The user of a handheld vacuum cleaner picks one of two power levels with a thumb-operated piece on top of the motor cover. It moves a slide switch under the cover, whose lever is 3 mm square, travels 3 mm and holds each position by its own detent. Measured down from the cover's outer face, the lever ends at 2.9 mm, the cover's underside lies at 2.5 to 3 mm, and the switch's face at 9.9 mm. The cover has a slot 10 mm long and 6.5 mm wide, centred on the travel. Two posts, 4.8 mm across, stand under the cover 7.5 mm either side of the slot's middle, along the travel. The piece must not fall out or be pulled out. 100,000 a year.

This is a small ABS moulding in its own colour, so it needs no paint that a thumb would wear off.

The part in the slot is 6.4 mm long and 6 mm wide. With 3 mm of travel it uses 9.4 of the 10 mm, so the switch's detent, not the slot's end, sets each position.

Below the cover it spreads to wings 11 mm across the slot, which can't pass through 6.5 mm. The piece goes in from inside, before the switch. Along the travel the wings stay 6.4 mm long and so clear the two posts.

A square socket underneath is 2.94 mm wide and 3 mm deep, so it presses onto the 3 mm lever without glue. A further hollow above the socket keeps the walls even and avoids a sink mark on top.

The top stands 1.3 mm above the cover, with three cross ridges 0.7 mm high for the thumb.

The model, in CadQuery:

```python
"""Speed slider. x runs along the travel, z up; z = 0 lies 0.1 mm above the cover's outer face."""

import cadquery as cq

DRAFT = 0.6

body = cq.Sketch().rect(6.4, 6).vertices().fillet(1)
wings = cq.Sketch().rect(6.4, 11).vertices().fillet(1)

part = cq.Workplane("XY", origin=(0, 0, -3.5)).placeSketch(body).extrude(4.7, taper=DRAFT)
part = part.union(
    cq.Workplane("XY", origin=(0, 0, 1.2))
    .rarray(2.2, 1, 3, 1)
    .rect(1, 4.4)
    .extrude(0.7, taper=10)
)
# wings that keep it under the cover
part = part.union(
    cq.Workplane("XY", origin=(0, 0, -3.5)).placeSketch(wings).extrude(-2.5, taper=DRAFT)
)
part = part.cut(cq.Workplane("XY", origin=(0, 0, -6)).rect(2.94, 2.94).extrude(3))
part = part.cut(cq.Workplane("XY", origin=(0, 0, -3)).rect(2.8, 2.8).extrude(2.8))

result = part
```
